Fog from a robot's tank has to rise through an upright tube to a nozzle above the robot. Staff pull the tube out by hand to clean it. Heights are from the floor.

- Lower end: a socket of 75.2 mm bore with its floor at 803 and its mouth at 838. Near the mouth a ring of foam tape, 74 mm inside, grips the tube.
- Upper end: the nozzle's spigot, 69.4 mm across and 30 long, goes inside the tube. Its flange rests on the tube's end at 1,253. A ring of foam tape on the spigot is 71.4 mm across.
- Neither tape may be scraped off on assembly.
- Load: the nozzle's weight, and a knock of 50 N sideways at its top, at 1,340.
- Inside: wet disinfectant fog; condensate runs back down.
- Needed: 2,000 a year.

Socket and spigot ask for a tube of 75 mm outside and a little over 69.4 inside. PVC drain pipe of 75 x 2.3 mm is a standard size with a bore of 70.4, and it bears the wet fog. So I saw stock pipe and need no mould. From 803 to 1,253 it is 450 mm long.

A 50 N knock at the nozzle's top bends it most at the socket's mouth, 502 mm lower: 50 x 502 / 9,265 = 2.7 MPa, which is little for PVC.

The ends protect the tapes. A square lower end of 75 mm would catch the 74 mm ring, so its outside is tapered by 0.8 mm over 2, to 73.4 at the tip. The upper end is tapered inside in the same way, to 72 mm, and slips over the 71.4 mm tape. Both ends are faced square, since the nozzle rests on one.

CAD program (FreeCAD, mm):

```python
"""Mist tube. The origin is the middle of its lower end, 803 above the floor; z points up."""

import FreeCAD as App
import Part
from FreeCAD import Vector

TUBE_D = 75
TUBE_WALL = 2.3
TUBE_Z = 803
TUBE_CHAMFER = (0.8, 2)
NOZZLE_Z = 1253


def outline(*points):
    """A closed outline."""
    corners = [Vector(x, 0, z) for x, z in points]
    return Part.Face(Part.makePolygon(corners + corners[:1]))


r, bore, top, (wide, long) = TUBE_D / 2, TUBE_D / 2 - TUBE_WALL, NOZZLE_Z - TUBE_Z, TUBE_CHAMFER
profile = outline((bore, 0), (r - wide, 0), (r, long), (r, top), (bore + wide, top), (bore, top - long))
tube = profile.revolve(Vector(0, 0, 0), Vector(0, 0, 1), 360)

result = tube
Part.show(result)
```
